A live copper torch neck wears a glass-fibre sleeve, 16.9 mm outside, which spatter and knocks would soon destroy. Design its outer protection. From its root the neck runs straight for 48 mm, bends by 40° on a centre-line radius of 80 mm, and runs straight for another 48 mm. Live metal ends 8 mm from the root and begins again at the neck's far end. A spacer ring fills the space from 8 to 13 mm, and the nozzle's insulator covers the last 4 mm. The protection must stay at least 4 mm from live metal at both ends and can't be allowed to slide. The torch sits close to a 350 A arc; 1,500 a year.

Near the arc the cover must stand heat and shed spatter, so I use a polished tube of stainless 304, 19 mm outside with a 1 mm wall. Its 17 mm bore just slides over the sleeve.

A bent tube couldn't be threaded over a bent neck. The jacket therefore goes on straight, and neck, sleeve and jacket are bent together. The neck inside acts as the mandrel and keeps the thin wall round. At 80 mm radius the outer side stretches by 9.5/80 = 12%, which 304 takes easily. The bend then locks the jacket in place without any fastening.

It starts 13 mm from the root, against the spacer ring and 5 mm from live metal. It stops 4.5 mm short of the neck's far end, which leaves 0.5 mm to the insulator. The straight blank is 35 + 56 + 43.5 = about 134 mm long.

The model, in CadQuery:

```python
"""Neck jacket."""

import math
import cadquery as cq

NECK_FOOT = 10
NECK_FLOOR = 2
NECK_D = 15
NECK_STRAIGHT = 48
NECK_R = 80
NECK_ANGLE = 40
NECK_END = 48
NECK_SLEEVE_WALL, JACKET_WALL = 1, 1
JACKET_D = NECK_D + 2 * (NECK_SLEEVE_WALL + JACKET_WALL)
NECK_COLLAR_WIDTH = 5
JACKET_FROM, JACKET_END = NECK_FOOT - NECK_FLOOR + NECK_COLLAR_WIDTH, NECK_END - 4.5
d = JACKET_D
wall = JACKET_WALL
start = JACKET_FROM
end = JACKET_END


def bow(angle):
    """Point on the neck's bend, angle degrees past the straight."""
    a = math.radians(angle)
    return NECK_R * (1 - math.cos(a)), NECK_STRAIGHT + NECK_R * math.sin(a)


path = (
    cq.Workplane("YZ")
    .moveTo(0, start)
    .lineTo(0, NECK_STRAIGHT)
    .threePointArc(bow(NECK_ANGLE / 2), bow(NECK_ANGLE))
    .polarLine(end, 90 - NECK_ANGLE)
)

neck = (
    cq.Workplane("XY", origin=(0, 0, start))
    .circle(d / 2)
    .circle(d / 2 - wall)
    .sweep(path)
)

result = neck
```
